- Carries the free end of a small steel worm in a prosthetic hand, and sets how far the worm can shift along its axis.
- Datum: the middle of the gear mesh on the worm's axis; positive runs outward.
- Worm: round bore 3.03 mm across, 4.4 deep, open at its end face at 3.0 mm. It turns at up to 330 rpm.
- Housing: nylon wall from 3.4 to 8 mm, reached only from outside.
- Wanted end play: 0.05 mm, set at assembly, as printed walls vary.
- Loads: 200 N sideways from the mesh while holding; 160 N outward when the joint opens at full torque.
- Greased. Six per hand, 120 a year.

End play that is set at assembly means a screw, and a steel worm turning on it means a bearing metal. So the pin is turned from phosphor bronze, journal and thread in one chucking.

The journal is 2.99 mm across and 4 long. It reaches past the mesh's centre, so the sideways force lands on it and not on the motor's shaft. Taken at that centre, 3.05 mm from the shoulder, 200 N gives 610 N mm on a 2.6 mm³ section: 233 MPa, within the 400 MPa of hard-drawn bar.

The shoulder takes the outward thrust. Behind it an M5 × 0.8 thread fills the nylon wall: 160 N over roughly 30 mm² of thread is about 5 MPa.

The sideways force is too much for that wall. It acts 5.7 mm from the wall's middle, so 200 N gives 1140 N mm, and on 5 × 4.6 mm of nylon that makes 9 + 65, about 73 MPa at the inner edge, where printed nylon yields near 48. In nylon the pin tilts and lets the worm back away from its wheel. A thicker thread is no cure: M7 still leaves 52 MPa, and towards the wheel the housing ends 3.65 mm from the worm's axis.

So the housing's designer is asked for an aluminium block in place of the nylon from 3.4 to 8 mm, tapped M5 right through and screwed to the housing. It is 8 mm deep and 17 mm wide, as the fingers stand 19 mm apart. In 6061-T6, which yields above 240 MPa, the 73 MPa do no harm. The block's screws have to carry the 200 N with 680 N mm of tilt at its inner face, and the 160 N outward. In the four fingers the ears for the link's anchor pin stand on this wall, so they become part of the block, and its screws there have to carry the link's pull as well. The pin keeps its sizes. Until the housing has the block, the pin doesn't hold the 200 N.

A 2.5 mm hexagon socket in the outer end lets the pin be screwed in until the worm just has its play. Threadlocker for metals then holds it in the aluminium block.

The model, in build123d:

```python
"""Support pin. Screwed in until the worm has its end play, then locked from outside with a threadlocker for metals. Its shoulder takes the lighter thrust of opening."""

import math
from build123d import *

WORM_NOSE = 3
NOSE = 8
SUPPORT_THREAD = 5
SUPPORT_JOURNAL = (2.99, 4)
SUPPORT_KEY = 2.5
END_PLAY = 0.05
ADD = Mode.ADD
CUT = Mode.SUBTRACT


def sin(a):
    return math.sin(math.radians(a))


def cos(a):
    return math.cos(math.radians(a))


def side_face(profile, y=0):
    """A side profile; a third number rounds that corner."""
    face = Face(Wire.make_polygon([(p[0], 0, p[1]) for p in profile]))
    for x, z, r in (p for p in profile if len(p) == 3):
        face = face.fillet_2d(r, [face.vertices().sort_by_distance((x, 0, z))[0]])
    return face.moved(Pos(0, y, 0))


def turned(profile, mode=ADD):
    add(Solid.revolve(side_face(profile), 360, Axis.Z), mode=mode)


def hexagon(across_flats, z0, z1, mode=ADD):
    r = across_flats / 2 / cos(30)
    add(Solid.extrude(Face(Wire.make_polygon([(r * cos(a), r * sin(a), z0) for a in range(0, 360, 60)])), (0, 0, z1 - z0)), mode=mode)


r, journal, shoulder = SUPPORT_THREAD / 2, SUPPORT_JOURNAL[0] / 2, WORM_NOSE + END_PLAY
tip = shoulder - SUPPORT_JOURNAL[1]
with BuildPart() as pin:
    turned([(0, tip), (journal - 0.3, tip), (journal, tip + 0.3), (journal, shoulder), (r - 0.4, shoulder), (r, shoulder + 0.4), (r, NOSE), (0, NOSE)])
    hexagon(SUPPORT_KEY, NOSE - 2, NOSE, CUT)
    turned([(0, NOSE), (SUPPORT_KEY / 2 - 0.05, NOSE), (SUPPORT_KEY / 2 - 0.05, NOSE - 2.5), (0, NOSE - 3.2)], CUT)

result = pin.part
```
